Eight leads leave the back of a moving robot head. They are gripped between two sponge pads, so that no tug reaches their plugs. This part is the fixed side of that grip.
- It stands on two 5 mm spacers, 45 mm apart. M2.5 screws with 5 mm heads pass through it into them.
- One pad, 28 x 12 mm, is glued to its face, midway between the spacers.
- A loose clamp plate presses the second pad down. It stands on two 5 mm spacers, 34 mm apart, each with an M2.5 screw that must hold in this part.
- The leads cross it at right angles to its length and flex at its edges with every nod.
- A tug on the leads: allow 20 N in any direction.
- Five a year.

A flat strip does this, laser cut from 2 mm aluminium, 53 x 12 mm, as wide as the pad.

Four holes share one line. The outer two, 2.9 mm, let the mounting screws through. The inner two are tapped M2.5 for the clamp, so no nuts are needed behind the strip; 2 mm gives them a little over four turns, enough to squeeze sponge. The row is tight: the clamp's spacers clear the pad by 0.5 mm on one side and the screw heads by 0.5 mm on the other.

A 20 N tug straight off the face bends the strip with 20 x 45 / 4 = 225 N mm, or 28 MPa, so it needs no flange.

Because the leads flex over its long edges, the strip is tumbled after cutting to take off the burr. Its corners are rounded to 3 mm.

The part in FreeCAD (millimetres):

```python
"""Loom bar."""

import FreeCAD as App
import Part
from FreeCAD import Vector

LOOM_BAR = (53, 12, 2)
LOOM_CLAMP_X = 17
BOARD_HOLES = (45, 25)
SIDES = {"left": 1, "right": -1}


def bore(shape, places, d, depth):
    """A hole from each place down its z axis."""
    holes = [Part.makeCylinder(d / 2, depth, place, Vector(0, 0, -1)) for place in places]
    return shape.cut(holes)


LOOM_POSTS = [Vector(side * LOOM_CLAMP_X, 0, LOOM_BAR[2]) for side in SIDES.values()]

bar = Part.makeBox(*LOOM_BAR, Vector(-LOOM_BAR[0] / 2, -LOOM_BAR[1] / 2, 0))
corners = [
    e for e in bar.Edges
    if e.BoundBox.ZLength > LOOM_BAR[2] / 2
]
bar = bar.makeFillet(3, corners)
board_holes = [Vector(side * BOARD_HOLES[0] / 2, 0, LOOM_BAR[2]) for side in SIDES.values()]
bar = bore(bar, board_holes, 2 * 1.45, LOOM_BAR[2])
bar = bore(bar, LOOM_POSTS, 2.5, LOOM_BAR[2])

result = bar
Part.show(result)
```
